The rotating drum of a robot's wheel: it carries the tyre and houses motor and gears. Measure along the axle from the tyre's middle, outward positive.

Outside, a 6.5 inch tyre sits on 165.1 mm, with its inner bead ending at -43.5. A removable ring holds the outer bead; it joins at 26, centred on 104 mm, with six M6 on a 147 mm circle. A plastic cap takes five M4 on 84 mm at 38.

Inside, from the open end: a cover with a 136 mm spigot meets the drum at -32, with six M5 on 147 mm. A motor rotor is 120 mm across. A ring gear, 136 mm outside, seats at 17 with six M3 on 129.2 mm and passes on 35 N m. A fixed gear carrier is 86 mm across up to 25 and 26 mm up to 28. The end bearing is 32 x 10 mm, from 30.

Loads at the tread: 860 N radial, 470 N sideways. Mud and water outside, grease inside. 100 a year.

I make rim and drum one piece, turned from 6061 bar and painted. A separate rim would add a joint and a sealing face, and a hundred a year don't pay for a casting mould.

The 136 mm bore runs straight from the cover to the gear's seat at 17, so it centres both. It is cut in the same set-up as the bearing seat, which keeps gear and axle in line. Steps of 92 and 40 mm clear the carrier by 2 mm or more at the end. The bearing's seat is 31.975 mm, slightly tight.

Between bore and tyre seat the wall is 14.5 mm, enough for the M5 and M6 threads on one circle, turned 30° from each other. Every thread is blind and the outer end is closed, so water has no way in there.

The ring gear's 35 N m make 540 N at its screws, 90 N each, which their clamping takes by friction. At the inner bead a flange of 178 mm holds the tyre.

The model, in build123d:

```python
"""Hub shell."""

import math
from functools import cache
from build123d import *

LEAD = 0.5
PITCH = {3: 0.5, 4: 0.7, 5: 0.8, 6: 1, 8: 1.25}
CORE = {3: 2.5, 4: 3.3, 5: 4.2, 6: 5, 8: 6.8}
BEARINGS = {"6004": (20, 42, 12), "6201": (12, 32, 10), "6903": (17, 30, 7), "608": (8, 22, 7), "32005": (25, 47, 15)}
P7 = -0.03
N7 = -0.025
RETAINED = 0.03
SEAT = {name: BEARINGS[name][1] + fit for name, fit in {"6004": N7, "6201": N7, "6903": RETAINED, "608": RETAINED, "32005": P7}.items()}
SEAT_R, FLANGE_R, DISH_R = 165.1 / 2, 89, 79  # 6.5 inch bead seat
RIM_Z, BEAD_Z = 48, (35.5, 43.5)
SPLIT_Z = 26
LUGS = 5
LUG_R = 42
COVER_Z = (-37, -32)
COVER_SCREW_R = 73.5
HUB_BORE_R, HUB_FLOOR_Z, HUB_ROOMS = 68, 17, ((46, 27), (20, 30))
HUB_NOSE, HUB_BOSS, RIM_SCREW_R = (52, 38), (21, 45), 73.5
COVER_THREAD, RIM_THREAD, LUG_THREAD, RING_THREAD = 13, 14, 6.5, 6  # depths, all blind
OUTER_BEARING_Z = 30
RING_SCREW_R = 64.6


def polar(r, angle):
    return r * math.cos(math.radians(angle)), r * math.sin(math.radians(angle))


def circle_of(r, count, start=0):
    return [polar(r, start + k * 360 / count) for k in range(count)]


def outline(points, plane=Plane.XY, edge=fillet):
    """A closed outline; a third number rounds that corner."""
    with BuildSketch() as sketch:
        Polygon(*[p[:2] for p in points], align=None)
        for x, y, size in (p for p in points if len(p) == 3):
            edge(sketch.vertices().sort_by_distance((x, y, 0))[0], size)
    face = sketch.face()
    return plane * (face if face.normal_at().Z > 0 else -face)


def section(*points):
    """Half the section of a round piece, as (radius, z); a third number chamfers that corner."""
    return outline(points, Plane.XZ, chamfer)


@cache
def tapped(d, depth):
    """A blind tapped hole from z = 0 down, with its tap drill three pitches deeper."""
    with BuildPart() as hole:
        end = depth + 3 * PITCH[d]
        revolve(section((0, 0), (d / 2, 0), (d / 2, -depth), (CORE[d] / 2, -depth), (CORE[d] / 2, -end), (0, -end)), Axis.Z)
    return hole.part


def from_below(points, z):
    return [Pos(x, y, z) * Rot(180, 0, 0) for x, y in points]


def on_top(points, z):
    return [Pos(x, y, z) for x, y in points]


COVER_SCREWS, RIM_SCREWS, RING_SCREWS = circle_of(COVER_SCREW_R, 6), circle_of(RIM_SCREW_R, 6, 30), circle_of(RING_SCREW_R, 6, 15)
LUG_SCREWS = circle_of(LUG_R, LUGS, 180)


def rim_flange(s):
    """From the bead seat round the flange into the dish, on the outer (1) or inner side."""
    return [(SEAT_R, s * BEAD_Z[1]), (FLANGE_R, s * BEAD_Z[1], 1), (FLANGE_R, s * RIM_Z, 1), (DISH_R, s * RIM_Z, 2)]


@cache
def make_hub_shell():
    """The inner half of the rim, and the drum round motor and gears."""
    (room, room_z), (hub, hub_z) = HUB_ROOMS
    seat, seat_z = SEAT["6201"] / 2, OUTER_BEARING_Z + BEARINGS["6201"][2]
    with BuildPart() as shell:
        revolve(section(*rim_flange(-1), (DISH_R, COVER_Z[1]), (HUB_BORE_R, COVER_Z[1], 1), (HUB_BORE_R, HUB_FLOOR_Z), (room, HUB_FLOOR_Z), (room, room_z), (hub, room_z), (hub, hub_z - 1),
                        (seat, hub_z - 1, LEAD), (seat, seat_z), (seat - 3, seat_z), (seat - 3, seat_z + 2), (0, seat_z + 2), (0, HUB_BOSS[1]), (*HUB_BOSS, 1), (HUB_BOSS[0], HUB_NOSE[1]),
                        (*HUB_NOSE, 1), (HUB_NOSE[0], SPLIT_Z), (SEAT_R, SPLIT_Z, 1)), Axis.Z)
        with Locations(*from_below(COVER_SCREWS, COVER_Z[1])):
            add(tapped(5, COVER_THREAD), mode=Mode.SUBTRACT)
        with Locations(*on_top(RIM_SCREWS, SPLIT_Z)):
            add(tapped(6, RIM_THREAD), mode=Mode.SUBTRACT)
        with Locations(*on_top(LUG_SCREWS, HUB_NOSE[1])):
            add(tapped(4, LUG_THREAD), mode=Mode.SUBTRACT)
        with Locations(*from_below(RING_SCREWS, HUB_FLOOR_Z)):
            add(tapped(3, RING_THREAD), mode=Mode.SUBTRACT)
    return shell.part


result = make_hub_shell()
```
